Under a survey boat hangs a sonar head, 156 mm wide, that is tilted by hand before launch and then locked. Design its bracket; 100 a year.

Zero is the bracket's upper face, centred across the recess; forward and down are positive. Four M6 screws go up into the hull at ±14 mm lengthwise and ±40 mm across. The recess is 167 mm wide at its roof, with R6 edges, and widens downward.

The head pivots 5 mm forward and 57.8 mm down. Each side has an M5 thread at the pivot and another 22 mm behind it when level. A 1 mm insulating washer, 15 mm across, lies between head and bracket at each screw, and a steel one of the same size under each screw head. The nose must go from level to 35° down. The boat may stand on the head: 206 N, up to 16.5 N m about the pivot. It lives in salt water.

A flat blank with two folds holds the head from both sides. Aluminium 5052-H32 bends well and stands salt water, and 3 mm sheet is enough: in its own plane a leg, 41 mm wide where the slot cuts it, sees about 8.25 N m / 700 mm³ = 12 MPa. The flat top works harder, in the 40 mm between screws and leg. Each leg bends it with 103 N × 40 mm / 75 mm³ = 55 MPa, and twists it with 8.25 + 103 × 0.005 = 8.8 N m, which makes 3 × 8,800 / (50 × 3²) = 59 MPa of shear. Together that is √(55² + 3 × 59²) = 116 MPa, against a yield of 160 MPa: it holds, with a margin of 1.4.

The gap is 158 mm, for the head and a washer each side. The outside is 164 mm, which clears the recess, and the bends have 4 mm inside radius so that the corners pass its round edges.

Each leg has a 5.2 mm pivot hole and a 5.5 mm slot curved at 22 mm about it. The slot sweeps 35° upward from level, and its ends are the stops. Two M5 screws at 3 kN hold 2 × 3,000 × 0.15 × 0.022 = 20 N m there. The legs narrow downward to ears of 8 mm radius, which carry the 15 mm washers almost to their rims. Black anodising finishes it.

The model, in CadQuery:

```python
"""Stirrup, the sonar head's bracket. Zero is its upper face, x runs forward and z up, so that depths are negative.

WELL_ROOF, PIVOT_X, PIVOT_Z and STIRRUP_X are places on the boat; a gasket, 1.2 mm when squeezed, lies between the recess's roof and the bracket.
"""

import math

import cadquery as cq

SIDES = (-1, 1)  # starboard, port
WELL_ROOF = -90
PLATE_T = 3
GASKET_SET = 1.2
M5_CLEAR = 5.5
M6_CLEAR = 6.6
SONAR_WIDTH = 156
PIVOT_X = 343
PIVOT_Z = -149
CLAMP_R = 22
SONAR_TILT = 35
STIRRUP_X, STIRRUP_LENGTH, STIRRUP_GAP, STIRRUP_EAR, STIRRUP_BEND_R = 338, 50, SONAR_WIDTH + 2, 8, 4
STIRRUP_DROP = WELL_ROOF - GASKET_SET - PIVOT_Z
STIRRUP_BOLTS = [(x, 40 * side) for x in (-14, 14) for side in SIDES]


def polar(r, angle):
    angle = math.radians(angle)
    return r * math.cos(angle), r * math.sin(angle)


def stirrup_leg():
    """One leg in (x, z) from the middle of the upper face, with the pivot hole and the clamp screw's slot."""
    pivot_x, pivot_z, half = PIVOT_X - STIRRUP_X, -STIRRUP_DROP, STIRRUP_LENGTH / 2
    foot = pivot_z - STIRRUP_EAR
    leg = (
        cq.Workplane("XZ")
        .polyline([(half, 0), (-half, 0), (-half, -20), (pivot_x - CLAMP_R - STIRRUP_EAR + 1, foot), (pivot_x + STIRRUP_EAR - 1, foot), (half, -20)])
        .close()
        .extrude(STIRRUP_GAP, both=True)
        .edges("|Y")
        .edges("<Z")
        .fillet(STIRRUP_EAR)
    )
    start, middle, end = 180 - SONAR_TILT, 180 - SONAR_TILT / 2, 180
    inner, outer = CLAMP_R - M5_CLEAR / 2, CLAMP_R + M5_CLEAR / 2
    openings = (
        cq.Workplane("XZ")
        .center(pivot_x, pivot_z)
        .circle(2.6)
        .moveTo(*polar(outer, start))
        .threePointArc(polar(outer, middle), polar(outer, end))
        .tangentArcPoint(polar(inner, end), relative=False)
        .threePointArc(polar(inner, middle), polar(inner, start))
        .tangentArcPoint(polar(outer, start), relative=False)
        .close()
        .extrude(STIRRUP_GAP, both=True)
    )
    return leg.cut(openings)


def bent_block(width, height, bend_r):
    """A block that stands on the stirrup's foot, its two upper long edges rounded."""
    return (
        cq.Workplane("XY", origin=(0, 0, -drop))
        .box(STIRRUP_LENGTH, width, height, centered=(True, True, False))
        .edges("|X and >Z")
        .fillet(bend_r)
    )


drop = STIRRUP_DROP + STIRRUP_EAR
stirrup = (
    bent_block(STIRRUP_GAP + 2 * PLATE_T, drop, STIRRUP_BEND_R + PLATE_T)
    .cut(bent_block(STIRRUP_GAP, drop - PLATE_T, STIRRUP_BEND_R))
    .intersect(stirrup_leg())
    .cut(cq.Workplane("XY").pushPoints(STIRRUP_BOLTS).circle(M6_CLEAR / 2).extrude(-PLATE_T))
)

result = stirrup
```
